This is the visible body of a counter-top ham stand. It covers a plastic core board and carries the bracket on which the ham tilts.

- Core: 463 x 203 x 20 mm with 10 mm corner radii, flat against the underside of the top.
- Four rubber feet, 25 mm across, under the core at x = ±218, y = ±88 from the centre. The counter is 35 mm below the underside of the top.
- Core and feet are to be hidden from the side, but only the feet may touch the counter.
- The bracket's foot, 180 x 83 mm, lies on top. Its M8 bolts pass through at x = -48 and 100, y = ±20, and clamp against steel spacers in the core. Under their heads they have square necks, 8.4 mm across and 5 mm long, which sit in the 5 mm thick foot.
- Fat, salt and wet cloths; no fat may creep in at the corners.
- Footprint at most 520 x 240 mm.
- 3,000 a year, at a low tool cost.

The core backs the whole top, so the skin needs little stiffness of its own. I use 1.5 mm stainless 304, which stands salt without a coating. At 3,000 a year a drawing tool for a tray this size is hard to pay for, so the shell is laser-cut, folded on a press brake and welded at the corners.

It measures 470 x 210 mm outside, which leaves 2 mm round the core. The inner bend radius is 1.5 mm, so the core's square top edge clears the bend. The skirts reach 33 mm down from the top face and stop 3.5 mm above the counter.

The long skirts lap the ends of the short ones with a 0.2 mm gap, narrow enough to weld shut and grind flush. That seals the corners against fat. Four 9.6 mm square holes clear the M8 bolts by 0.8 mm a side, and their square necks by 0.6 mm, should a long one reach past the bracket's foot.

CAD program (CadQuery, mm):

```python
"""Base. Top face at z = 0. The bends are mitred, and the long skirts lap the ends of the short ones."""

from math import cos, radians, sin
import cadquery as cq

BASE_L, BASE_W, BASE_H = 470, 210, 33
BASE_T, BASE_R = 1.5, 1.5  # sheet and inner bend radius
SEAM = 0.2  # gap at the corners for the weld, whose ground bead is left off
BRACKET_X = 26
BOLT_X, BOLT_Y = 74, 20
BASE_SQUARE = 9.6
SKIRTS = [*((turn, BASE_L, BASE_W, BASE_L) for turn in (0, 180)),
          *((turn, BASE_W, BASE_L, BASE_W - 2 * (BASE_T + SEAM)) for turn in (90, 270))]
MITRE = [(angle, (BASE_R - SEAM) * sin(radians(angle))) for angle in (0, 30, 60, 90)]
BOLTS = [(x, y) for x in (-BOLT_X, BOLT_X) for y in (-BOLT_Y, BOLT_Y)]
BASE_BOLTS = [(BRACKET_X + x, y) for x, y in BOLTS]

bend = BASE_R + BASE_T
middle = bend - BASE_T / 2

base = cq.Workplane("XY", origin=(0, 0, -BASE_T)).box(
    BASE_L - 2 * bend, BASE_W - 2 * bend, BASE_T, centered=(True, True, False)
)
for turn, length, width, skirt in SKIRTS:
    edge_y = width / 2 - bend
    sections = []
    for angle, mitre in MITRE:
        s, c = sin(radians(angle)), cos(radians(angle))
        plane = cq.Plane(
            origin=(0, edge_y + middle * s, -bend + middle * c),
            xDir=(1, 0, 0),
            normal=(0, -c, s),
        )
        sections.append(cq.Workplane(plane).rect(length - 2 * (bend - mitre), BASE_T).val())
    corner = cq.Workplane(obj=cq.Solid.makeLoft(sections))
    side = cq.Workplane("XY", origin=(0, edge_y + middle, -BASE_H)).box(
        skirt, BASE_T, BASE_H - bend, centered=(True, True, False)
    )
    base = base.union(corner.rotate((0, 0, 0), (0, 0, 1), turn))
    base = base.union(side.rotate((0, 0, 0), (0, 0, 1), turn))

base = base.cut(
    cq.Workplane("XY").pushPoints(BASE_BOLTS).box(BASE_SQUARE, BASE_SQUARE, 2 * BASE_T)
)

result = base
```
